Datum: shoulder axis, bench at z 0, y to the rear; mm.
- Fixed foot of a bench SCARA arm; houses shoulder motor and cabling, closed below by a 2 mm plate. 600 a year, dry indoors.
- Bench: M8 at x ±93, y −56 and 96; 6 mm pins at x ±93, y 20.
- Drive flange: Ø120 pilot, face z 162, six M6 on Ø138, 5 mm dowel at y −69. Its 80 mm square motor hangs to z 39.
- The arm turns above z 178. Two Ø24 stops hang from it to z 166, at radius 93, 19° either side of its centreline; catch them just past 130° each way.
- Conduit fitting M32 x 1.5: y 119, face z 136.
- Connector panel 150 x 108: y 146, centre z 60, M4 at x ±69, 38 above and below centre.
- Harness clip (M5) and two earth terminals (M4): x −21, −33, −44, z 97.5, facing rearward at y 106.5.
- Loads: 137 N m about the axis, about 80 N m tipping, 100 J runaway.

The base is a hollow housing with faces on three sides, so it is sand cast in A356 over one core that leaves through the open bottom, then milled from below, above and the rear. Walls are about 7 mm.

The deck under the drive flange is 14 mm thick, which gives the M6 screws 14 mm of thread. Behind the flange a cast rib rises to z 175, from radius 81 to 100 and 22° to each side. It overlaps the hanging stops by 9 mm and stays 3 mm under the arm. A runaway will dent it; I accept that.

The rear shoulder drops to z 135, so the conduit fitting sits low behind the arm. Inside, 20 mm corners leave extra metal for the panel's screws, and a post cast behind the window takes the clip and earth terminals on a bare milled face.

The foot stands on two rails, about 23 mm wide over most of their length. The 5.5 mm relief between them keeps a bottom plate and its screw heads off the bench.

CAD program (CadQuery, mm):

```python
"""Base."""

import math
import cadquery as cq


def polar(r, angle):
    return r * math.cos(math.radians(angle)), r * math.sin(math.radians(angle))


def slope(angle):
    return math.tan(math.radians(angle))


def circle_of(d, count, start=0, x=0):
    """Evenly spaced places on a circle whose centre lies at x."""
    return [(x + u, v) for u, v in (polar(d / 2, start + 360 * k / count) for k in range(count))]


def both_sides(xs, y):
    return [(x, side * y) for side in (1, -1) for x in xs]


PITCH = {3: 0.5, 4: 0.7, 5: 0.8, 6: 1, 8: 1.25, 12: 1.75, 32: 1.5}
CLEAR = {3: 3.4, 4: 4.5, 5: 5.5, 6: 6.6, 8: 9}
LEAD_IN = 0.5
STOCK = 2.5
CORED, CAST_FILLET = 2 * STOCK + 2, 3  # how much smaller a bore is cast, and the radius of cast corners and edges
REAM_STOCK, REAM_ROOM = 0.2, 1.5  # a reamed hole is drilled so much smaller and deeper
FOOT_W, FOOT_FRONT, FOOT_T, FOOT_CORNER, RELIEF_W, RELIEF_H = 208, -96, 17, 30, 144, 5.5
FOOT_HOLES = [(x, y) for y in (-56, 96) for x in (-93, 93)]  # for M8
FOOT_PIN_HOLES = (6, [(x, 20) for x, _ in FOOT_HOLES[:2]], 0, 1, 8)  # for a round and a diamond pin in the table
BASE_R, BASE_TOP, BASE_WALL, BASE_DRAFT = 82.5, 162, 7, 1
BASE_REAR, SHOULDER_TOP, SHOULDER_ARCH, SHOULDER_BLEND, SHOULDER_FOOT, SHOULDER_EDGE = 146, 135, 150, 45, 111, 6
BASE_DECK, BASE_BORE, ROOM_CORNER = 148, 120, 20
RIB_IN, RIB_OUT, RIB_TOP, RIB_ANGLE = 81, 100, 175, 22  # the stop rib behind the drive flange
CONDUIT_Y, CONDUIT_SEAT, CONDUIT_SEAT_D = 119, 136, 48
REAR_PANEL_Z = 60
REAR_WINDOW = (124, 92, 9)
REAR_WINDOW_DEPTH = 11
REAR_SCREWS = both_sides((-69, 69), 38)  # in the panel's plane
BOTTOM_W, BOTTOM_FRONT, BOTTOM_CORNER = 160, -82, 12
BASE_BOTTOM_TAPS = (4, [(x, y) for x, y in ((-57, -57), (57, -57), (72, 138), (-72, 138))], RELIEF_H, 1, 9)
BASE_TOP_TAPS = (6, circle_of(138, 6), BASE_TOP, -1, BASE_TOP - BASE_DECK, True)
BASE_REAR_TAPS, ROOM_DRAFT = (4, REAR_SCREWS, 0, -1, 14, True), 1.2
HANGER_FROM, HANGER_TO, HANGER_V, HANGER_FACE, HANGER_T, HANGER_SEAT_W = 12, 50, 37.5, -39.5, 10, 16
HANGER_CLIP_TAP = (5, [(21, HANGER_V)], HANGER_FACE, -1, HANGER_T, True)
HANGER_EARTH_TAPS = (4, [(33, HANGER_V), (44, HANGER_V)], HANGER_FACE, -1, HANGER_T, True)
BASE_DOWEL_HOLE = (5, [polar(69, 270)], BASE_TOP, -1, 7)
LINK_DRAFT = 2
FITTING_THREAD = 32

REAR = cq.Plane(origin=(0, BASE_REAR, REAR_PANEL_Z), xDir=(-1, 0, 0), normal=(0, 1, 0))


def rods(d, z0, z1, places=((0, 0),), plane="XY"):
    return cq.Workplane(plane).workplane(offset=z0).pushPoints(list(places)).circle(d / 2).extrude(z1 - z0)


def peg(d, z0, z1, x=0, y=0, draft=LINK_DRAFT):
    """A cast round of diameter d at z1, which grows by its draft toward z0."""
    return cq.Solid.makeCone(d / 2 + (z1 - z0) * slope(draft), d / 2, z1 - z0, cq.Vector(x, y, z0))


def block(x0, x1, y0, y1, z0, z1):
    return cq.Workplane("XY", origin=(x0, y0, z0)).box(x1 - x0, y1 - y0, z1 - z0, centered=False)


def slab(z0, z1):
    return block(-300, 700, -300, 300, z0, z1)


def arch(r, top, length):
    """A lying cylinder along y, whose crown is at top."""
    return cq.Workplane("XZ").center(0, top - r).circle(r).extrude(-length)


def blind(places, d, core, face, way, depth, end, above=0):
    """Holes of diameter d, each with its core hole and drill point below it."""
    profile = [
        (0, -above),
        (d / 2, -above),
        (d / 2, depth),
        (core / 2, depth),
        (core / 2, end),
        (0, end + core / 2 * slope(20)),
    ]
    hole = (
        cq.Workplane("XZ")
        .polyline([(r, face + way * z) for r, z in profile])
        .close()
        .revolve(360, (0, 0, 0), (0, 1, 0))
        .val()
    )
    return cq.Workplane("XY").pushPoints(places).eachpoint(lambda loc: hole.moved(loc), True)


def tap(d, places, face, way, depth, through=False, plane="XY"):
    """Threads at their major diameter; a blind one has its core hole and drill point below it."""
    if through:
        return rods(d, face - way * 0.5, face + way * (depth + 2), places, plane)
    return blind(places, d, d - PITCH[d], face, way, depth, depth + 2 * PITCH[d], 0.5)


def ream(d, places, face, way, depth):
    return blind(places, d, d - REAM_STOCK, face, way, depth, depth + REAM_ROOM)


def prism(sketch, z0, z1, draft=0, plane="XY"):
    """A sketch at z0, drawn in by the draft on its way to z1."""
    return cq.Workplane(plane).workplane(offset=z0).placeSketch(sketch).extrude(z1 - z0, taper=draft)


def lofted(lower, upper, z0, z1, x=0, y=0):
    """A solid between a sketch at z0 and a sketch at z1."""
    return (
        cq.Workplane("XY", origin=(x, y, z0))
        .placeSketch(lower, upper.moved(cq.Location(cq.Vector(0, 0, z1 - z0))))
        .loft()
    )


def rounded(w, h, r):
    return cq.Sketch().rect(w, h).vertices().fillet(r).reset()


def flared(r, z_top, blend, z_foot, z_end):
    """A round boss, whose side sweeps out in a concave blend to z_foot and ends at z_end."""
    out = r + blend
    middle = blend * (1 - math.sqrt(0.5))
    return (
        cq.Workplane("XZ")
        .moveTo(out, z_foot)
        .lineTo(out, z_end)
        .lineTo(0, z_end)
        .lineTo(0, z_top)
        .lineTo(r - (z_top - z_foot - blend) * slope(LINK_DRAFT), z_top)
        .lineTo(r, z_foot + blend)
        .threePointArc((r + middle, z_foot + middle), (out, z_foot))
        .close()
        .revolve(360, (0, 0, 0), (0, 1, 0))
    )


def sector(r1, r2, half, corner, inset=0):
    """Part of a ring, about +y, with round corners, drawn in by the inset on all sides."""
    r1, r2 = r1 + inset, r2 - inset
    half1, half2 = (half - math.degrees(math.asin(inset / r)) for r in (r1, r2))
    return (
        cq.Sketch()
        .arc(polar(r2, 90 - half2), (0, r2), polar(r2, 90 + half2))
        .segment(polar(r2, 90 + half2), polar(r1, 90 + half1))
        .arc(polar(r1, 90 + half1), (0, r1), polar(r1, 90 - half1))
        .segment(polar(r1, 90 - half1), polar(r2, 90 - half2))
        .assemble()
        .reset()
        .vertices()
        .fillet(corner - inset)
        .reset()
    )


def base_plan(r, rear, corner):
    return (
        cq.Sketch()
        .segment((r, 0), (r, rear))
        .segment((r, rear), (-r, rear))
        .segment((-r, rear), (-r, 0))
        .arc((-r, 0), (0, -r), (r, 0))
        .assemble()
        .reset()
        .vertices(">Y")
        .fillet(corner)
        .reset()
    )


BASE_TOP_R = BASE_R - (BASE_TOP + 2 * STOCK) * slope(BASE_DRAFT)


def base_room():
    """What the core forms: the room for motor and cables, and the rough bore for the motor flange."""
    plan = base_plan(BASE_R - BASE_WALL, BASE_REAR - BASE_WALL + 1, ROOM_CORNER)
    neck = flared(BASE_TOP_R - BASE_WALL - 1.5, BASE_DECK + 10, SHOULDER_BLEND + BASE_WALL, SHOULDER_FOOT - BASE_WALL, 50)
    shoulder = arch(SHOULDER_ARCH - BASE_WALL, SHOULDER_TOP - BASE_WALL - 3, 200)
    room = (
        prism(plan, -STOCK - 1, BASE_DECK, ROOM_DRAFT)
        .cut(slab(90, 200).cut(neck).cut(shoulder))
        .faces(">Z")
        .edges()
        .fillet(2)
        .union(peg(BASE_BORE - CORED, BASE_DECK - 1, BASE_TOP + STOCK))
    )

    w, h = HANGER_TO - HANGER_FROM, HANGER_T + STOCK
    x, y = -(HANGER_FROM + HANGER_TO) / 2, BASE_REAR + HANGER_FACE + (STOCK - HANGER_T) / 2
    z = REAR_PANEL_Z + HANGER_V - HANGER_SEAT_W / 2 + 0.5
    grow = (SHOULDER_TOP - z) * slope(ROOM_DRAFT)
    hanger = lofted(
        rounded(w, h, CAST_FILLET),
        rounded(w + 2 * grow, h + 2 * grow, CAST_FILLET + grow),
        z,
        SHOULDER_TOP,
        x,
        y,
    )
    return room.cut(hanger)


def base_body():
    """The base's outside as cast, with stock on its foot, top and rear."""
    top, rear = BASE_TOP + STOCK, BASE_REAR + 2 * STOCK

    def on_shoulder(e):
        p = e.positionAt(0.5)
        return SHOULDER_FOOT < p.z < SHOULDER_TOP and abs(p.x) > BASE_TOP_R

    def on_foot(e):
        p = e.positionAt(0.5)
        return abs(p.z - FOOT_T) < 0.01 and abs(p.x) < BASE_R and -BASE_R < p.y < 100

    neck = flared(BASE_TOP_R - 0.4, top + 1, SHOULDER_BLEND, SHOULDER_FOOT, 50)
    body = (
        prism(base_plan(BASE_R, rear, 7), -STOCK, top, BASE_DRAFT)
        .cut(slab(100, 200).cut(neck).cut(arch(SHOULDER_ARCH, SHOULDER_TOP, 200)))
        .edges()
        .filter(on_shoulder)
        .fillet(SHOULDER_EDGE)
    )

    foot = (
        cq.Sketch()
        .push([(0, (FOOT_FRONT + rear + 0.8) / 2)])
        .rect(FOOT_W, rear + 0.8 - FOOT_FRONT)
        .reset()
        .vertices("<Y")
        .fillet(FOOT_CORNER)
        .reset()
        .vertices(">Y")
        .fillet(FOOT_CORNER - 12)
        .reset()
    )
    plate = prism(foot, -STOCK, FOOT_T, LINK_DRAFT).faces(">Z").edges().fillet(CAST_FILLET)

    rib_foot = SHOULDER_TOP - 6
    rib = lofted(
        sector(RIB_IN - 5, RIB_OUT, RIB_ANGLE, 4),
        sector(RIB_IN - 5, RIB_OUT, RIB_ANGLE, 4, (RIB_TOP - rib_foot) * slope(1.2)),
        rib_foot,
        RIB_TOP,
    )
    return (
        body.union(plate)
        .edges()
        .filter(on_foot)
        .fillet(CAST_FILLET)
        .union(rib)
        .union(peg(CONDUIT_SEAT_D - 1, SHOULDER_TOP - 4, CONDUIT_SEAT + STOCK, 0, CONDUIT_Y))
    )


def bottom_plan(gap, rear):
    return (
        cq.Sketch()
        .push([(0, (BOTTOM_FRONT - gap + rear) / 2)])
        .rect(BOTTOM_W + 2 * gap, rear - BOTTOM_FRONT + gap)
        .reset()
        .vertices("<Y")
        .fillet(BOTTOM_CORNER + gap)
        .reset()
    )


HANGER_SEAT = (4, HANGER_V), (HANGER_TO - CAST_FILLET, HANGER_V)  # the ends of its middle line

(u0, v), (u1, _) = HANGER_SEAT
hanger_seat = (
    cq.Workplane(REAR)
    .workplane(offset=HANGER_FACE)
    .center((u0 + u1) / 2, v)
    .slot2D(u1 - u0 + HANGER_SEAT_W, HANGER_SEAT_W)
    .extrude(-HANGER_FACE)
)
# the lead-in at the mouth of the bore
lead_in = cq.Solid.makeCone(BASE_BORE / 2, BASE_BORE / 2 + LEAD_IN, LEAD_IN, cq.Vector(0, 0, BASE_TOP - LEAD_IN))

base = (
    base_body()
    .cut(base_room())
    .cut(slab(-10, 0))
    .cut(block(-150, 150, BASE_REAR, 200, -10, 200))
    .cut(block(-RELIEF_W / 2, RELIEF_W / 2, -150, 200, -1, RELIEF_H))
    .cut(prism(bottom_plan(0.5, 200), -1, RELIEF_H))
    .cut(rods(2 * RIB_IN, BASE_TOP, RIB_TOP + 1))
    .cut(rods(BASE_BORE, BASE_TOP, BASE_DECK - 2))
    .cut(lead_in)
    .cut(rods(CONDUIT_SEAT_D, CONDUIT_SEAT, RIB_TOP + 1, [(0, CONDUIT_Y)]))
    .cut(rods(FITTING_THREAD, CONDUIT_SEAT, CONDUIT_SEAT - 14, [(0, CONDUIT_Y)]))
    .cut(prism(rounded(*REAR_WINDOW), -REAR_WINDOW_DEPTH, 1, plane=REAR))
    .cut(hanger_seat)
    .cut(rods(CLEAR[8], -1, FOOT_T + 1, FOOT_HOLES))
    .cut(ream(*FOOT_PIN_HOLES))
    .cut(ream(*BASE_DOWEL_HOLE))
    .cut(tap(*BASE_TOP_TAPS))
    .cut(tap(*BASE_BOTTOM_TAPS))
)
for taps in (BASE_REAR_TAPS, HANGER_CLIP_TAP, HANGER_EARTH_TAPS):
    base = base.cut(tap(*taps, plane=REAR))

result = base
```
